We need a holder that keeps thirteen lines apart and stops them sliding or turning where a robot's cable bundle is clamped. Two sit in each robot, one at either end of a free length that twists by up to 170° each way, so 600 a year.

The clamp closes to a 42 mm bore, 15 mm long. The lines' diameters are 9 mm (two), 7 mm (one), 6 mm (four), 5 mm (three), 4.5 mm (two) and 4 mm (one, an air tube that must stay open). The leads arrive with their plugs already fitted, and the plugs are bigger than the leads, so nothing can be threaded endwise. There is gear grease nearby. Each line must be held firmly, the thin ones as well as the thick.

Plugs on the leads rule out closed holes. Each line therefore gets its own hole near the rim with a 1 mm slit to the outside, and is pressed in sideways.

All thirteen lie in one ring. With about 2 mm of rubber between neighbouring lines and 2 mm outside them, the ring closes on itself at a diameter of 43 mm. That is 1 mm over the clamp's bore, so closing the clamp narrows the slits and presses on every line. Each hole is also 0.4 mm smaller than its line, which gives thin leads a grip of their own without flattening the air tube.

The length matches the clamp's 15 mm. NBR is soft enough to open at the slits and withstands grease. Holes and slits all run the same way, so pins and blades standing in a simple two-part mould form them, and a flat lid closes it.

CAD program (CadQuery, mm):

```python
"""Cable star."""

import math
from itertools import accumulate
import cadquery as cq

TUBE = (6, "air")
LINE_D = {  # each motor's two leads and the purge tube, in their order round a cable star
    (1, "encoder"): 6, (1, "power"): 9, (2, "power"): 9, (2, "encoder"): 6, (5, "encoder"): 5, (6, "encoder"): 4.5, (4, "encoder"): 5, TUBE: 4,
    (3, "encoder"): 5, (4, "power"): 6, (5, "power"): 6, (6, "power"): 4.5, (3, "power"): 7,
}
STAR_D, STAR_WALL, STAR_BITE, STAR_SLIT, STAR_START = 43, 2, 0.4, 1, 250  # each hole is smaller than its line by the bite
CLAMP_LONG = 15
MIDDLE = (0, 0)


def polar(r, angle, at=MIDDLE):
    return at[0] + r * math.cos(math.radians(angle)), at[1] + r * math.sin(math.radians(angle))


def star_places():
    """Each line's hole lies just inside the rim, with like webs between them."""
    reach = {line: STAR_D / 2 - STAR_WALL - d / 2 for line, d in LINE_D.items()}
    spans = [(d + STAR_WALL) / reach[line] for line, d in LINE_D.items()]
    return {line: polar(reach[line], STAR_START + 360 * (end - span / 2) / sum(spans)) for line, span, end in zip(LINE_D, spans, accumulate(spans))}


IN_STAR = star_places()

star = cq.Workplane("XY").circle(STAR_D / 2).extrude(CLAMP_LONG)
for line, (x, y) in IN_STAR.items():
    outward = cq.Plane(origin=(x, y, 0), xDir=(x, y, 0), normal=(0, 0, 1))
    hole = cq.Workplane(outward).circle((LINE_D[line] - STAR_BITE) / 2).extrude(CLAMP_LONG)
    slit = cq.Workplane(outward).rect(STAR_D / 4, STAR_SLIT, centered=(False, True)).extrude(CLAMP_LONG)
    star = star.cut(hole).cut(slit)

result = star
```
